A servo tilts a camera cradle through this coupling. Distances run outwards along the tilt axis from the top of the servo's output boss, which is 13 mm across.

- Spline: 24 teeth, 5.76 mm over the teeth, ends at 3.9 mm, M3 thread in its end.
- Cradle side plate: inner face at 6.5 mm, 6 mm thick, with a 12.7 mm centre hole. Four 6-32 screws, 11.1 mm long, on a 19.56 mm circle come through it from outside.
- The centre screw is fitted last, through the plate's centre hole.
- Torque: 0.63 N·m at stall, either way, without slip.
- The servo's cover rises to 0.5 mm below the datum, from 12 mm off the axis.
- Make 1,500 a year, for indoor use.

Only 6.5 mm is left between the servo's boss and the cradle plate, so the coupling is a short disc, 6.2 mm long. I turn it from 6061 aluminium, which holds fine spline teeth and 6-32 threads.

The flange is 25.4 mm across and 5.08 mm thick. The four screws reach 5.1 mm past the plate, so they use its full depth. At stall each carries 630 / (4 × 9.78) = 16 N. A 10 mm boss fills the last 1.1 mm towards the servo and leaves the flange 1.9 mm clear of the servo's cover.

The socket is 3.6 mm deep, so its floor seats on the spline's end and the mouth clears the servo by 0.3 mm. The centre screw clamps a 2 mm ledge; its head starts in a 7 mm recess and ends inside the plate's centre hole.

The teeth are broached into a blind socket, so a 0.8 mm undercut at the floor frees the chips.

The part in CadQuery (millimetres):

```python
"""Horn: the coupling from servo to cradle.

z = 0 is the mouth of the socket, 0.3 mm out from the top of the servo's output boss; +z runs outwards, to the cradle plate.
"""

import cadquery as cq
from math import cos, radians, sin

T = 6.0
THREAD = 3.5
EDGE = 0.3                      # chamfer on turned pieces
LUG_TOP = 29.3
BOSS_TOP = 38.0
TEETH, SPLINE_D, SPLINE_ROOT, SPLINE_TOP = 24, 5.76, 5.2, 41.9
SOCKET_D, LEAD_IN_D = 5.25, 5.9         # the broach's pilot hole, and the chamfer at its mouth
BOSS_GAP = 0.3                  # the horn seats on the spline's end, and stands this clear of the servo's boss
SPLINE_Z = BOSS_TOP + BOSS_GAP  # mouth of the socket, from the servo's underside
SOCKET_DEPTH = SPLINE_TOP - SPLINE_Z
TILT_FLANGE_T = 1.14
BRACE_L = 31.75
COLLAR_L = 4.6
FLANGE_D, FLANGE_T, HUB_PCD = 25.4, 5.08, 19.56
HUB_HOLES = [(HUB_PCD / 2 * cos(radians(a)), HUB_PCD / 2 * sin(radians(a))) for a in (45, 135, 225, 315)]
HORN_BOSS, CENTRE_CLEAR, CENTRE_BORE, LEDGE = 10.0, 3.2, 7.0, 2.0       # the centre screw clamps the ledge on the spline's end
RELIEF_D, RELIEF_W = 6.2, 0.8   # undercut at the floor of the socket, where the broach's chips break off
THIN_T = 3.18
END_PLAY = 0.3
INNER = BRACE_L / 2             # inner face of the plate that carries the servo, from the middle of the tilt axis
OUTER = INNER + T
CHEEK_X = OUTER + TILT_FLANGE_T + END_PLAY + THIN_T + COLLAR_L
HORN_X = INNER + SPLINE_Z - LUG_TOP
HORN_L = CHEEK_X - HORN_X


def spline_outline():
    """Corners of the spline, tip and root in turn."""
    radii = [SPLINE_D / 2, SPLINE_ROOT / 2] * TEETH
    return [(r * cos(radians(180 * i / TEETH)), r * sin(radians(180 * i / TEETH))) for i, r in enumerate(radii)]


def spline_socket():
    """The room that the horn leaves for the spline: teeth, pilot hole, lead-in and undercut."""
    teeth = cq.Workplane("XY").polyline(spline_outline()).close().extrude(SOCKET_DEPTH)
    pilot = cq.Workplane("XY").circle(SOCKET_D / 2).extrude(SOCKET_DEPTH)
    lead_in = cq.Workplane(obj=cq.Solid.makeCone(LEAD_IN_D / 2, LEAD_IN_D / 2 - 1, 1))
    relief = (
        cq.Workplane("XY")
        .workplane(offset=SOCKET_DEPTH - RELIEF_W)
        .circle(RELIEF_D / 2)
        .extrude(RELIEF_W)
    )
    return teeth.union(pilot).union(lead_in).union(relief)


boss = (
    cq.Workplane("XY")
    .circle(HORN_BOSS / 2)
    .extrude(HORN_L)
    .faces("<Z")
    .edges()
    .chamfer(EDGE)
)
flange = (
    cq.Workplane("XY")
    .workplane(offset=HORN_L - FLANGE_T)
    .circle(FLANGE_D / 2)
    .extrude(FLANGE_T)
    .edges("%CIRCLE")
    .chamfer(EDGE)
)

horn = (
    boss.union(flange)
    .cut(spline_socket())
    .faces(">Z")
    .workplane(origin=(0, 0, 0))
    .cboreHole(CENTRE_CLEAR, CENTRE_BORE, HORN_L - SOCKET_DEPTH - LEDGE)
    .pushPoints(HUB_HOLES)
    .hole(THREAD)
)

result = horn
```
